Design the cabin sides and rear fenders of a small toy car, as one cover over its drive. Datum: the rear axle, in mm; x to the tail, y from the middle, z up.

Requirements:
- Sit on a chassis 32.6 wide at z 14, held by 2.3 screws from below at (−19.5, ±11.8) and (16.8, ±11.8).
- Meet the body ahead of it along a line from x −39, z 35.6 to x −35, z 14.
- Carry a roof by one screw at x −31, y 0, seated at z 34.
- Cover wheels 34 across, from y 25.8 to 37.3.
- Hold down a gearbox whose top is at z 23.5 (x 3) and whose upper ear tops out at z 25.6 (x −6.3). Its axle tubes, 5.0 across, run out to y 23.6.
- Let a tail about 11 wide (14 across its 4.8 hinge bosses) swing at x 19.9, z 35, stop it where it comes down on the deck at x 9, z 32.7, and let a 3.8 wide catch pass at x −24 to −17.
- Leave room for the front shells, which fold over it at x −34 to −17 with undersides at z 19 to 23. Their outer walls, at y 33 to 35.5, hang lower: to z 8 to 9 as far back as x −23, and rising from there.
- Take 15 N from a hand on the roof. Yearly need: 200,000.

A wide, thin cover with much surface shape suits injection-moulded ABS. The wall is 1.2 mm, and every inner feature points down, so the piece is drawn straight upward without side cores.

The hand's 15 N has to reach the wheels without the fenders sagging onto the tyres. Two cross-shaped posts therefore come down at y ±19.5 and stop just above the axle tubes. The arches have a radius of 17.8 mm, which leaves 0.8 mm round the tyre. Two cross ribs reach down to the gearbox and its upper ear, so the gearbox needs no screws of its own.

Four long bosses take the screws from the chassis, and a thickened seat under the deck takes the roof's. The deck is open 12.3 mm wide for the tail and 4.5 mm wide for the catch, and the front edge of the tail's opening is the tail's stop. Ahead of the wheels the fenders are scooped out, so that the front shells can lie in them.

The model, in build123d:

```python
"""Rear body."""

import math
from functools import cache
from build123d import *

WALL = 1.4
DRAFT, RIB_DRAFT = 1, 0.6
FAR = 130  # beyond every piece
PILOT_D = 1.8
SCREW_FREE = 2.5
BOSS_D = 4.6
TOWER_D = 7.4
SEAT = 1.3
ARCH_R = 17.8
SEAM_Z = 14
TORSO_Y = 16.3
BODY_SCREWS = [(-19.5, 11.8), (16.8, 11.8)]
DECK_Z = 35.6
BODY = [
    [(-41, 7, DECK_Z), (-41, 12, 35.4), (-41, 16.3, 25), (-41, 19, 12), (-41, 32.4, 7.6), (-41, 34.3, 6.6), (-41, 34.7, -8)],
    [(-32, 7, DECK_Z), (-32, 12, 35.1), (-32, 18.6, 21), (-32, 28.5, 11.5), (-31.5, 33, 8), (-31.2, 35.3, 7), (-31, 35.7, -8)],
    [(-24, 7, DECK_Z), (-24, 12, 34.7), (-24, 20.6, 20.6), (-23.6, 29.3, 16.3), (-23.5, 31.8, 8), (-23.2, 36.6, 7.2), (-23.2, 37.3, -8)],
    [(-17.5, 7, DECK_Z), (-17.5, 12.3, 34.3), (-17.3, 21.6, 22), (-17.2, 29.4, 21), (-18, 32, 18.2), (-17.8, 36.4, 17.2), (-17.8, 37.6, -8)],
    [(-13, 7, DECK_Z), (-13, 12.6, 34), (-13.5, 21.5, 27.8), (-14.5, 28, 27.6), (-15.4, 32, 23.6), (-15, 36.3, 21.4), (-15, 37.7, -8)],
    [(-2, 7, 34.6), (-2, 13.4, 33.8), (-4, 22.5, 31.4), (-4.3, 26.6, 32.8), (-9, 32.2, 26.8), (-7, 36.8, 22.8), (-7, 37.8, -8)],
    [(10, 7, 32.6), (10, 16, 32.6), (9.6, 24.6, 36.6), (10.1, 27.4, 38.2), (8.2, 32, 28.8), (5.5, 37.2, 24.6), (5.5, 38, -8)],
    [(19.5, 7, 30.8), (19.5, 17, 30.6), (19.5, 24.6, 33), (19.5, 27.5, 34), (19.6, 33.3, 22.6), (19.2, 37, 19.1), (19.6, 38.5, -8)],
    [(28, 7, 28.4), (28, 18, 28.2), (28, 24.6, 29.7), (28, 27.3, 30.2), (28, 31, 21), (28, 33, 17), (28, 35, -8)],
]
BODY_BLENDS = [1, 0.8, 1.5, 0.8, 1.2, 0.5, 0.6], [1, 0.6, 1.5, 0.5, 0.5, 0.5]
BODY_RIM = [(-39.6, 39), (-35.2, SEAM_Z), (-32.4, SEAM_Z), (-32, 7), (-26.5, -2), (-20, -3.5), (17, -1.9), (20.2, -1.5), (22.6, 1.6), (22.9, 21.6), (28.4, 27.5)]
BODY_WALL, REAR_WALL_X, TUBE_POST_Y = 1.2, 21.3, 19.5
FIN = [[(-21, 5.4, 32), (-21, 5.6, 35.3), (-21, 8, 35.1), (-21, 10.5, 32)], [(-10.6, 5.4, 32), (-10.6, 5.6, 40.4), (-10.6, 6.8, 40.4), (-10.6, 10.5, 32)], [(3, 5.4, 32), (3, 5.6, 33.4), (3, 8, 33.2), (3, 10.5, 32)]]
ROOF_SCREW = -31
ROOF_SEAT = 34
MODULE = 0.5
WHEEL_TEETH = 39
PINION_TEETH = 9
CENTRES = MODULE * (WHEEL_TEETH + PINION_TEETH) / 2
MIDDLE_ANGLE, FLYWHEEL_ANGLE = 135, 75  # the three shafts stand in an even triangle
CASE_R = 10.55
CASE_WALL = 1.3
TUBE_D = 5
EAR_D = 4.2
EAR_PLACES = (0.35, 0.5, 0.5)  # of the gearbox's three ears, along the sides of its case; the rear one stands low, clear of the tail's hinge support


def polar(radius, angle, about=(0, 0)):
    return (about[0] + radius * math.cos(math.radians(angle)), about[1] + radius * math.sin(math.radians(angle)))


MIDDLE, FLYWHEEL = polar(CENTRES, MIDDLE_ANGLE), polar(CENTRES, FLYWHEEL_ANGLE)
SHAFTS = [(0, 0), FLYWHEEL, MIDDLE]
EAR_ANGLES = [FLYWHEEL_ANGLE - 90 + 120 * k for k in range(3)]
CASE_EARS = [polar(CASE_R + CASE_WALL + EAR_D / 2, angle, (p[0] + (q[0] - p[0]) * share, p[1] + (q[1] - p[1]) * share)) for angle, share, p, q in zip(EAR_ANGLES, EAR_PLACES, SHAFTS, SHAFTS[1:] + SHAFTS[:1])]


def box(x0, x1, y0, y1):
    return [(x0, y0), (x1, y0), (x1, y1), (x0, y1)]


def doubled(half):
    """A whole outline or row from its half on the +y side, which runs from the middle outward."""
    return [(p[0], -p[1], *p[2:]) for p in half[::-1]] + list(half)


def grown(outline, by):
    """The outline with every side moved outward."""
    points = [Vector(*p[:2]) for p in outline]
    sense = math.copysign(1, sum(a.cross(b).Z for a, b in zip(points, points[1:] + points[:1])))
    ways = [(b - a).cross(Vector(0, 0, sense)).normalized() for a, b in zip(points, points[1:] + points[:1])]
    return [tuple(p + (m + n) * (by / (1 + m.dot(n))))[:2] for p, m, n in zip(points, ways[-1:] + ways, ways)]


def pad(outline, z0, z1, draft=DRAFT, r=0):
    """A prism along z that has the outline at z0 and narrows toward z1; r rounds its corners."""
    with BuildPart() as part:
        for z, by in ((z0, 0), (z1, -abs(z1 - z0) * math.tan(math.radians(draft)))):
            with BuildSketch(Plane.XY.offset(z)) as section:
                add(Face(Wire.make_polygon(grown(outline, by))))
                if r:
                    fillet(section.vertices(), r)
        loft(ruled=True)
    return part.part.solid()


def plate(profile, y0, y1, root=None, r=0):
    """A side profile (x, z) drawn across from y0 to y1. With root, both flanks lean in from that height."""
    with BuildPart() as part:
        with BuildSketch(Plane.XZ.offset(-y0)) as side:
            add(Face(Wire.make_polygon(profile)))
            if r:
                fillet(side.vertices(), r)
        extrude(amount=y1 - y0, dir=(0, 1, 0))
        if root is not None:
            tip = max((z for _, z in profile), key=lambda z: abs(z - root))
            lean = math.copysign(math.tan(math.radians(RIB_DRAFT)), tip - root)
            split(bisect_by=Plane((0, y0, root), z_dir=(0, 1, -lean)))
            split(bisect_by=Plane((0, y1, root), z_dir=(0, -1, -lean)))
    return part.part.solid()


def peg(at, d, z0, z1, draft=DRAFT):
    """A round boss or hole along z, d across at z0, that narrows toward z1."""
    place, height = Plane((*at, z0), z_dir=(0, 0, z1 - z0)), abs(z1 - z0)
    return Solid.make_cone(d / 2, d / 2 - height * math.tan(math.radians(draft)), height, place) if draft else Solid.make_cylinder(d / 2, height, place)


def rod(at, d, y0, y1):
    """A round bar or hole across, through the point (x, z)."""
    return Solid.make_cylinder(d / 2, abs(y1 - y0), Plane((at[0], y0, at[1]), x_dir=(0, 0, -1), z_dir=(0, y1 - y0, 0)))


def below(line, y0=-FAR, y1=FAR):
    """All that lies under a line in the side view."""
    return plate([(-FAR, -FAR), (-FAR, line[0][1]), *line, (FAR, line[-1][1]), (FAR, -FAR)], y0, y1)


def pair(*shapes):
    return [side for shape in shapes for side in (shape, shape.mirror(Plane.XZ))]


def stretches(lines, blends):
    """The straight runs and the blends along a set of polylines, each as the shares that its poles take of the corners."""
    count = len(lines[0])
    steps = [sum(math.dist(line[k], line[k + 1]) for line in lines) / len(lines) for k in range(count - 1)]
    blends, out = [0, *blends, 0], []
    for k, step in enumerate(steps):
        start, end = (min(b / step, 0.5) for b in blends[k : k + 2])
        if start + end > 0.9:
            start = end = 0.5
        if start:
            out.append([last, {k: 1}, {k: 1 - start, k + 1: start}])
        last = {k: end, k + 1: 1 - end}
        if start + end < 1:
            out.append([{k: 1 - start, k + 1: start}, last])
    return out


def flattened(row, axis=0):
    """An end row moved along that axis into one plane."""
    points = [Vector(p) for p in row]
    middle = sum(points, Vector()) / len(points)
    normal = sum(((a - middle).cross(b - middle) for a, b in zip(points, points[1:] + points[:1])), Vector())
    way = Vector(*(k == axis for k in range(3)))
    return [tuple(p - way * ((p - middle).dot(normal) / way.dot(normal))) for p in points]


def faceted(rows, along, across):
    """A body lofted through rows of corners, flat at both ends and between its first and last corners.
    along and across: how far the crease at each inner row and at each inner corner is blended; 0 leaves it sharp, and a large blend gives a flowing curve."""
    rows = [[Vector(p) for p in row] for row in (flattened(rows[0]), *rows[1:-1], flattened(rows[-1]))]
    plain = [[tuple(p) for p in row] for row in rows]
    lengthwise, crosswise = stretches(list(zip(*plain)), along), stretches(plain, across)
    nets = [[[[sum((rows[i][j] * (s * t) for i, s in a.items() for j, t in b.items()), Vector()) for b in cross] for a in run] for cross in crosswise] for run in lengthwise]
    edge = lambda poles: Edge.make_line(*poles) if len(poles) == 2 else Edge.make_bezier(*poles)
    shut = [Edge.make_line(rows[k][0], rows[k][-1]) for k in (0, -1)]
    ends = [Face(Wire([*(edge(net[k]) for net in nets[k]), shut[k]])) for k in (0, -1)]
    base = Face(Wire([*(edge([poles[k] for poles in strip[k]]) for strip in nets for k in (0, -1)), *shut]))
    return Solid(Shell([*(Face.make_bezier_surface(net) for strip in nets for net in strip), *ends, base])).fix()


def inset(rows, wall, shut=(False, False)):
    """The rows of the room inside a wall. An end that isn't shut stays open."""
    rows = [[Vector(p) for p in row] for row in rows]
    last, width = len(rows) - 1, len(rows[0])
    facets = {(i, j): (rows[i + 1][j + 1] - rows[i][j]).cross(rows[i][j + 1] - rows[i + 1][j]) for i in range(last) for j in range(width - 1)}
    sense = -math.copysign(1, sum(n.Z for n in facets.values()) * (rows[1][width // 2].Z - rows[1][0].Z))
    out = []
    for i, row in enumerate(rows):
        out.append([])
        for j, corner in enumerate(row):
            normals = [facets[a, b].normalized() * sense for a in (i - 1, i) for b in (j - 1, j) if (a, b) in facets]
            if i in (0, last) and shut[i > 0]:
                cap = (row[width // 2] - row[0]).cross(row[-1] - row[0]).normalized()
                normals.append(cap * math.copysign(1, cap.X * (-1 if i else 1)))
            move = Vector()
            for _ in range(8):
                move += sum((n * (wall - n.dot(move)) for n in normals), Vector()) / len(normals)
            out[-1].append((corner.X + move.X, corner.Y + move.Y, corner.Z + move.Z * (0 < j < width - 1)))
    return out


def arch(y, flare=0.2):
    """The room for a wheel, outward from y. flare opens its front foot."""
    return [rod((0, 0), 2 * ARCH_R, y, FAR), plate([(-ARCH_R - flare, -10), (ARCH_R + 0.2, -10), (ARCH_R - 0.04, 1), (0.04 - ARCH_R, 1)], y, FAR)]


def hollow(rows, along, across, shut=(False, False), wall=WALL):
    """The outer body and the room inside it, from half rows."""
    rows, across = [doubled(row) for row in rows], across[::-1] + across
    return faceted(rows, along, across), faceted(inset(rows, wall, shut), along, across)


def screw_boss(at, top):
    return peg(at, BOSS_D + 2 * (top - SEAM_Z) * math.tan(math.radians(RIB_DRAFT)), top, SEAM_Z - 1, RIB_DRAFT)


@cache
def body_forms():
    return hollow(BODY, *BODY_BLENDS, (False, True), BODY_WALL)


@cache
def body_skin():
    with BuildPart() as skin:
        add(body_forms()[0])
        add(pair(faceted(FIN, [0.5], [0.4, 0.4])))
        add([pad(box(9, 40, -6.4, 6.4), 45, 10), pad(box(-24.6, -17, -2.4, 2.4), 45, 30), peg((ROOF_SCREW, 0), BOSS_D + 0.3, DECK_Z + 1, ROOF_SEAT)], mode=Mode.SUBTRACT)  # ways for the tail, its catch and the roof's boss
    return skin.part


@cache
def body_room():
    with BuildPart() as room:
        add(body_forms()[1])
        add(pair(*(screw_boss(at, 40) for at in BODY_SCREWS)), mode=Mode.SUBTRACT)
        add(plate([(REAR_WALL_X - 0.5, 40), (REAR_WALL_X, -8), (REAR_WALL_X + BODY_WALL, -8), (REAR_WALL_X + BODY_WALL + 0.6, 40)], -40, 40), mode=Mode.SUBTRACT)
        add([pad(box(x - 0.8, x + 0.8, -5, 5), 40, z + 0.1, RIB_DRAFT) for x, z in ((FLYWHEEL[0], FLYWHEEL[1] + CASE_R + CASE_WALL + 0.1), (CASE_EARS[1][0], CASE_EARS[1][1] + EAR_D / 2))], mode=Mode.SUBTRACT)  # hold the gearbox down
        add(pair(pad(box(-2.4, 2.4, TUBE_POST_Y - 0.9, TUBE_POST_Y + 0.9), 36, TUBE_D / 2 + 0.03, RIB_DRAFT), pad(box(-0.9, 0.9, TUBE_POST_Y - 2.1, TUBE_POST_Y + 2.1), 36, TUBE_D / 2 + 0.03, RIB_DRAFT)), mode=Mode.SUBTRACT)  # take the wheels' load off the axle tubes
        add(pair(*(peg(at, PILOT_D + 0.1, SEAM_Z - 1, 28.5, RIB_DRAFT) for at in BODY_SCREWS)))
        add(peg((ROOF_SCREW, 0), TOWER_D, DECK_Z, ROOF_SEAT - SEAT), mode=Mode.SUBTRACT)
        add([peg((ROOF_SCREW, 0), SCREW_FREE, 30, DECK_Z + 1, 0), pad(box(-34, 30, -TORSO_Y - 0.7, TORSO_Y + 0.7), -10, SEAM_Z), below(BODY_RIM)])
        add(pair(*arch(22)))
    return room.part


skin = body_skin()
room = body_room()
holes = ()

with BuildPart() as part:
    add(skin)
    add(room, mode=Mode.SUBTRACT)
    if holes:
        add(holes, mode=Mode.SUBTRACT)

result = part.part
```
